A cylinder inside a pipe crawler's frame pushes the drive wheels up against the pipe. The piece wanted here takes its thrust and passes it to the frame.

All sizes are from the frame's centre line. The frame offers two pairs of lengthwise rails, one pair 45 degrees below level on each side. The rails of a pair are 10 mm thick with a 57 mm gap, and their inner edges lie 126 out, measured along the pair's own middle plane. The cylinder stands on a 16 mm pin, across the frame and 58 below centre. Two lugs hold the pin. They are 12 thick, centred 16.5 to each side, and can be notched to fit your piece. The cylinder's eye sweeps a 16 mm radius round the pin.

The thrust is 4.5 kN, straight down. Outdoor use, 40 a year.

The load comes down in the middle and the rails lie to both sides, so I put a plate on edge across the frame. It is laser-cut from 10 mm S235 and welded to the inner edges of all four rails. Its ends are cut at 45 degrees, 77 mm long, to lie along both rails of a pair with 0.1 mm for the weld.

The top edge is 84 mm below centre, which leaves 10 mm under the sweeping eye. The bottom edge is at 116, so the plate is 32 mm deep between the lower rails. Each lug brings 2.25 kN, 49 mm from the lower rail: 110 N m on 10 x 32.2²/6 = 1,730 mm3, or 64 MPa.

Beyond the lower rails only arms about 8 mm deep go on to the upper ones. They tie each pair together and carry little. The lugs sit astride the top edge and are welded there.

The part in build123d (millimetres):

```python
"""Lift bearer."""

import math
from functools import cache
from build123d import *

PLATE = 10  # thickness of this plate and of the rails
WELD_GAP = 0.1
RAIL_IN = 126
RAIL_GAP = 57
BEARER_TOP = -84


@cache
def make_lift_bearer():
    a, b = [(RAIL_IN - WELD_GAP + way * (RAIL_GAP / 2 + PLATE)) / math.sqrt(2) for way in (1, -1)]  # its ends lie on the rails' inner edges
    right = [(b, -a), (a, -b), (a - 11, -b), (b + 20, BEARER_TOP)]
    with BuildPart() as bearer:
        with BuildSketch():
            Polygon(*right, *[(-x, y) for x, y in right[::-1]], align=None)
        extrude(amount=PLATE / 2, both=True)
    return bearer.part


result = make_lift_bearer()
```
